Four AA cells stand side by side in a camera head, and this part takes the current, up to 0.7 A, from the plus end of the outermost one to a soldered lead. Measured from the battery tray's floor, its back wall and the line midway between this cell and the next, the cell's axis is 7.25 mm to the side and 7.7 mm from the wall, with its pip down; two 0.8 mm high shoulders on the floor leave a way 6 mm wide for the pip, and must keep a reversed cell from touching. One 2.2 mm tapping screw goes into the wall on the midway line, 5.5 mm up; the wall ends 6 mm to the cell's side, the cell passes 0.55 mm in front of it, and the next contact starts 10.7 mm up on that line, but its own tab, from 4.75 mm to the line's other side, reaches down to the floor. A spring at the cell's other end gives the pressure. Indoors, 3,000 a year.

The pressure comes from the other end, so this contact can lie flat and needs no spring of its own. I cut it from 0.2 mm spring steel, thin enough to pass behind the cell, bend it once and nickel-plate it.

A tab 5 mm wide fits the 6 mm way and runs along the floor to 11.5 mm from the wall, beyond the far edge of the pip. Its top is 0.2 mm above the floor, while the shoulders are 0.8 mm high: a reversed cell's flat end stops 0.6 mm short of it.

The tab turns up the wall with a 0.8 mm inside radius and joins a strip 4.6 mm high, which leads sideways to a 2.4 mm screw hole between the cells, where there is room for a screw head. The strip's top is 7.8 mm up, 2.9 mm below the next contact, and its end, 2.3 mm past the midway line, stays 2.45 mm from that contact's tab.

At the cell's side the plate reaches 3.75 mm past the wall's edge, so the lead can be soldered to its back.

The model, in build123d:

```python
"""Plus contact. X = 0 is the midway line, with the cell toward -X; Y is up, with the tray's floor at Y = 14; Z is the distance from the wall."""

import functools
from math import cos, radians, sin
from build123d import *

BOX_Z0 = 12
LID_T = 2
LID_TOP = BOX_Z0 + LID_T
CLEAR_22 = 2.4
CELL_PITCH = 14.5
CELL_L = 50.3
CELL_RIB_W = 1.9
CELL_RIB_Z = (31, 53.5)
CONTACT_T, CONTACT_R, CONTACT_W, CONTACT_ARM, CONTACT_TIP, CONTACT_BENDS = 0.2, 0.8, 8, 8.8, 4.6, (105, 65)
CONTACT_RUN_W = 4.6
PLUS_TAB_W = 5
PLUS_TAB_L = 10.5
PLUS_SCREW_Z, BRIDGE_SCREW_Z, MINUS_SCREW_Z, MINUS_TAG_Z = 19.5, (27, 57.5), 63.3, 68.5
CONTACT_HUMP = (CONTACT_ARM * -cos(radians(CONTACT_BENDS[0])) - (2 * CONTACT_R + CONTACT_T) * sin(radians(CONTACT_BENDS[0])) + CONTACT_R + CONTACT_T)
CELL_Z = LID_TOP + CONTACT_T
FINGER_ROOT, TAB_ROOT_Z = CELL_Z + CELL_L + CONTACT_HUMP, CELL_Z + CONTACT_R
CUT = Mode.SUBTRACT


def polar(r, angle):
    return r * cos(radians(angle)), r * sin(radians(angle))


def outline(points, plane=Plane.XY):
    return Face(Wire.make_polygon([plane.from_local_coords(p) for p in points]))


def side(x):
    """The plane at x in which a sketch has the part's Y and Z."""
    return Plane.YZ.offset(x)


def bent_strip(start, heading, moves, thickness):
    """Section of a bent strip from its middle line: a move is a length, or (angle, inner radius), left turns positive."""
    here, edges = Vector(*start), []
    across = lambda a: Vector(*polar(thickness / 2, a + 90))
    edges.append(Edge.make_line(here - across(heading), here + across(heading)))
    for move in moves:
        if isinstance(move, tuple):
            angle, r = move[0], move[1] + thickness / 2
            hand = 90 if angle > 0 else -90
            centre = here + Vector(*polar(r, heading + hand))
            spots = [(centre + Vector(*polar(r, a - hand)), a) for a in (heading, heading + angle / 2, heading + angle)]
            edges += [Edge.make_three_point_arc(*(p + across(a) * s for p, a in spots)) for s in (-1, 1)]
            here, heading = spots[-1]
        else:
            there = here + Vector(*polar(move, heading))
            edges += [Edge.make_line(here + across(heading) * s, there + across(heading) * s) for s in (-1, 1)]
            here = there
    edges.append(Edge.make_line(here - across(heading), here + across(heading)))
    return Face(Wire(edges))


CONTACTS = {"bridge": (-CELL_PITCH / 2, CELL_PITCH / 2), "plus": (None, -CELL_PITCH / 2), "minus": (CELL_PITCH / 2, None)}  # where the finger and the tab stand


@functools.cache
def contact_plate(kind):
    """What lies flat on the tray's wall: X runs sideways from the line midway between two cells, and Y up."""
    run, (low, high) = CONTACT_RUN_W / 2, BRIDGE_SCREW_Z
    screws = {"bridge": (low, high), "plus": (PLUS_SCREW_Z,), "minus": (MINUS_SCREW_Z,)}[kind]
    finger, tab = CONTACTS[kind]
    rectangle = lambda x0, x1, y0, y1: add(outline([(min(x0, x1), y0), (max(x0, x1), y0), (max(x0, x1), y1), (min(x0, x1), y1)]))
    with BuildSketch() as plate:
        rectangle(-run, run, screws[0] - run, MINUS_TAG_Z if kind == "minus" else screws[-1] + run)
        if finger:
            rectangle(0, finger, screws[-1] - run, screws[-1] + run)
            rectangle(finger - CONTACT_W / 2, finger + CONTACT_W / 2, screws[-1] - run, FINGER_ROOT)
        if tab:
            rectangle(0, tab, screws[0] - run, screws[0] + run)
            rectangle(tab - PLUS_TAB_W / 2, tab + PLUS_TAB_W / 2, TAB_ROOT_Z, screws[0] + run)
        with Locations(*[(0, z) for z in screws]):
            Circle(CLEAR_22 / 2, mode=CUT)
        if kind == "bridge":
            with Locations((0, sum(CELL_RIB_Z) / 2)):
                Rectangle(CELL_RIB_W + 0.3, CELL_RIB_Z[1] - CELL_RIB_Z[0] + 0.3, mode=CUT)
    return plate.sketch


kind = "plus"

(finger, tab), (first, second) = CONTACTS[kind], CONTACT_BENDS
with BuildPart() as part:
    extrude(contact_plate(kind), CONTACT_T, dir=(0, 0, 1))
    if finger:
        section = bent_strip((FINGER_ROOT, CONTACT_T / 2), 0, [(first, CONTACT_R), CONTACT_ARM, (-second, CONTACT_R), CONTACT_TIP], CONTACT_T)
        extrude(side(finger) * section, CONTACT_W / 2, both=True)
    if tab:
        extrude(side(tab) * bent_strip((TAB_ROOT_Z, CONTACT_T / 2), 180, [(-90, CONTACT_R), PLUS_TAB_L], CONTACT_T), PLUS_TAB_W / 2, both=True)

result = part.part
```
